A metal knob opens a hot plate's lid. Between the two sits this block, which must keep the lid's heat from the knob: the wall reaches about 110 °C, the knob may reach 55 °C.

Datum: the knob's axis, square to the lid's side wall; x towards the rear.
- The block stands on a flat steel plate that reaches from x = −16.5 to 58.5, 10 below the axis and 14 above.
- Two M4 screws come through that plate at x = 10 and 22 and reach 8.1 mm into the block.
- The knob's stem is 7.95 in diameter and enters 14 mm. Its groove, 6.5 in diameter, lies 5 mm below the block's outer face and takes the tip of an M4 x 8 set screw, which must be reachable from the front.
- Load: 30 N at the knob, any direction.
- Solvent vapour and isopropanol.
- 300 a year.

PEEK stands 110 °C and solvents, holds a thread, and conducts about 0.25 W/mK. Through 17 mm of it, over some 670 mm², a difference of 60 K drives only about 0.6 W. At 300 a year it is milled from bar rather than moulded.

The block is 40 x 18 and 17 thick. The stem's 8 mm bore goes right through, but the stem stops 3 mm short of the hot steel behind, so metal doesn't touch metal.

The two screws get blind M4 holes, threaded 11 deep and drilled 13. That leaves 4 mm of plastic over their ends, and 4 mm between the nearer one and the bore.

In front, the block reaches 12 mm from the axis. The set screw, seated in the groove, then ends 0.75 mm below the surface. Its hole stands 12 mm up, which is 5 mm below the outer face, level with the groove.

The model, in build123d:

```python
"""Handle block."""

from build123d import *

BLOCK, BLOCK_T, BLOCK_NOSE, BLOCK_R = (40, 18), 17, 12, 2
BLOCK_SCREWS, BLOCK_TAP, BLOCK_DRILL = [(10, 0), (22, 0)], 11, 13
STEM_D = 8
LOCK_H = 12
CORE = 3.3
LOW = (Align.CENTER, Align.CENTER, Align.MIN)


def blind_m4(points, tap, drill):
    with BuildPart(mode=Mode.PRIVATE) as holes, Locations(points):
        Cylinder(4 / 2, tap, align=LOW)
        Cylinder(CORE / 2, drill, align=LOW)
    return holes.part


with BuildPart() as block:
    with BuildSketch(), Locations((BLOCK[0] / 2 - BLOCK_NOSE, 0)):
        RectangleRounded(*BLOCK, BLOCK_R)
    extrude(amount=BLOCK_T)
    Hole(STEM_D / 2)
    add(blind_m4(BLOCK_SCREWS, BLOCK_TAP, BLOCK_DRILL), mode=Mode.SUBTRACT)
    with Locations(Pos(0, 0, LOCK_H) * Rot(0, -90, 0)):
        Cylinder(4 / 2, BLOCK_NOSE, align=LOW, mode=Mode.SUBTRACT)

result = block.part
```
